Between the motor and lead screw of a robot gripper runs a short shaft that links two gear stages. Positions run along its axis from the inner face of the first bearing.

- Bearings: two ball bearings, 4 x 8 x 3, with inner faces at 0 and 10.5 mm. The shaft must float a little, as nothing takes up heat growth.
- Driven wheel: supplied with a 6.02 mm bore and a flat 2.41 mm from the axis; 4.5 mm long, from 0.5 to 5 mm, fitted from the first bearing's end and bonded.
- Output: it drives a wheel of 56 teeth, module 0.4, 20°, profile shift −0.5, face from 5.5 to 9.5 mm, at 14.6 mm centres.
- Torque 0.29 N m at peak, in both directions; about 3,000 rpm.
- Greased, closed room; no service for the gripper's life.
- 2,000 a year.

Centres of 14.6 mm at module 0.4 mean 73 teeth in all, so this shaft has 17. A shift of +0.5 balances the wheel's −0.5 and thickens the small teeth at the root.

A separate pinion would leave little metal round a 6 mm shaft, so I cut the teeth on the shaft itself. Tooth force is 0.29 / 0.0034 = 85 N. With a form factor of about 0.35, the root sees 85 / (4 x 0.4 x 0.35) = 150 MPa. Flank wear is the harder duty, so the steel is 42CrMo4, nitrided.

It is turned from bar, given its flat, hobbed and nitrided, and then its journals are ground. The root is 6.2 mm across and the wheel's seat 6 mm, so the hob runs out freely. The teeth are 5 mm long and overlap the wheel by 0.5 mm at each end. They also form the shoulder that stops the driven wheel. The bearing shoulders are 10.2 mm apart, which leaves 0.3 mm of float.

The model, in FreeCAD:

```python
"""Countershaft. The second stage's pinion is cut on it. Z runs from the first bearing toward the second; the first bearing's inner face is at Z = 24."""

import FreeCAD as App
import Part
from FreeCAD import Vector
from math import acos, cos, degrees, pi, radians, sin, tan

SHAFT_CHAMFER = 0.3
SLIP = 0.005
MOTOR_FACE = 20
MOTOR_PLATE = 4
MODULE = 0.4
PRESSURE_ANGLE = 20
BACKLASH = 0.02
TOOTH_CHAMFER = 0.2
PINION, WHEEL = dict(teeth=17, shift=0.5, width=5), dict(teeth=56, shift=-0.5, width=4)
WHEEL_SEAT = dict(nose_r=3, flat=2.4)
GEAR_GAP = (PINION["width"] - WHEEL["width"]) / 2
SCREW_BEARING_W = 5
COUNTER_JOURNAL_R = 2
COUNTER_SHOULDER_R = 2.5
COUNTER_BEARING_W = 3
COUNTER_END_PLAY = 0.3
PLATE_SEAT = MOTOR_FACE + MOTOR_PLATE
COUNTER_WHEEL_Y = PLATE_SEAT + GEAR_GAP
SCREW_WHEEL_Y = COUNTER_WHEEL_Y + PINION["width"]
SCREW_BEARING_Y = SCREW_WHEEL_Y + WHEEL["width"] + GEAR_GAP
GEAR_FLOOR = SCREW_BEARING_Y + GEAR_GAP
THREAD_FROM = SCREW_BEARING_Y + SCREW_BEARING_W


def profile(*points):
    """A section of (radius, z) points, to revolve about Z."""
    # Drawn on the -X side, so that the seam falls on the flat and between two teeth
    corners = [Vector(-r, 0, z) for r, z in points]
    return Part.Face(Part.makePolygon(corners + corners[:1]))


def tip_radius(gear):
    return MODULE * (gear["teeth"] / 2 + 1 + gear["shift"])


def driving_flat(seat, z0, z1):
    """What a shaft loses to the flat for a gear."""
    return Part.makeBox(2, 2 * seat["nose_r"], z1 - z0, Vector(-seat["flat"] - 2, -seat["nose_r"], z0))


def gear_teeth(gear):
    """Involute teeth with round roots, the first on X. They stand a little past the blank, which gives them their tips."""
    angle, pitch_r, tip_r, step = radians(PRESSURE_ANGLE), MODULE * gear["teeth"] / 2, tip_radius(gear), 360 / gear["teeth"]
    base_r, thickness = pitch_r * cos(angle), MODULE * (pi / 2 + 2 * gear["shift"] * tan(angle)) - BACKLASH

    def involute(r):
        return tan(acos(base_r / r)) - acos(base_r / r)

    def point(r, turn):
        return Vector(r * cos(radians(turn)), r * sin(radians(turn)), 0)

    def spline(points):
        curve = Part.BSplineCurve()
        curve.interpolate(points)
        return curve.toShape()

    radii = [tip_r - MODULE * depth for depth in (2, 1.8, 1.4, 0.7, -0.1)]
    flank = [(r, degrees(thickness / (2 * pitch_r) + involute(pitch_r) - involute(r))) for r in radii]
    root_r, root_half = flank[0]
    edges = []
    for k in range(gear["teeth"]):
        rising = [point(r, k * step - half) for r, half in flank]
        falling = [point(r, k * step + half) for r, half in flank]
        next_root = point(root_r, (k + 1) * step - root_half)
        edges += [
            spline(rising),
            Part.LineSegment(rising[-1], falling[-1]).toShape(),
            spline(falling),
            Part.Arc(falling[0], point(tip_r - 2.25 * MODULE, (k + 0.5) * step), next_root).toShape(),
        ]
    return Part.Face(Part.Wire(edges))


def gear_rim(gear, z):
    """Radius and height of the corners of a blank's rim, which is chamfered to slide into mesh."""
    r, end = tip_radius(gear), z + gear["width"]
    return [(r - TOOTH_CHAMFER, z), (r, z + TOOTH_CHAMFER), (r, end - TOOTH_CHAMFER), (r - TOOTH_CHAMFER, end)]


def countershaft_blank():
    journal_r, seat_r, lead, pinion = COUNTER_JOURNAL_R - SLIP, WHEEL_SEAT["nose_r"], SHAFT_CHAMFER, SCREW_WHEEL_Y - GEAR_GAP
    near, far = PLATE_SEAT + COUNTER_END_PLAY / 2, GEAR_FLOOR - COUNTER_END_PLAY / 2
    start, end = near - COUNTER_BEARING_W, far + COUNTER_BEARING_W
    return [(0, start), (journal_r - lead, start), (journal_r, start + lead), (journal_r, near), (COUNTER_SHOULDER_R, near), (COUNTER_SHOULDER_R, COUNTER_WHEEL_Y),
            (seat_r - lead, COUNTER_WHEEL_Y), (seat_r, COUNTER_WHEEL_Y + lead), (seat_r, pinion), *gear_rim(PINION, pinion),
            (COUNTER_SHOULDER_R, pinion + PINION["width"]), (COUNTER_SHOULDER_R, far), (journal_r, far), (journal_r, end - lead), (journal_r - lead, end), (0, end)]


shaft = profile(*countershaft_blank()).revolve(Vector(0, 0, 0), Vector(0, 0, 1), 360)
shaft = shaft.cut(driving_flat(WHEEL_SEAT, PLATE_SEAT, SCREW_WHEEL_Y - GEAR_GAP)).removeSplitter()
shaft = shaft.common(gear_teeth(PINION).extrude(Vector(0, 0, THREAD_FROM))).removeSplitter()

result = shaft
Part.show(result)
```
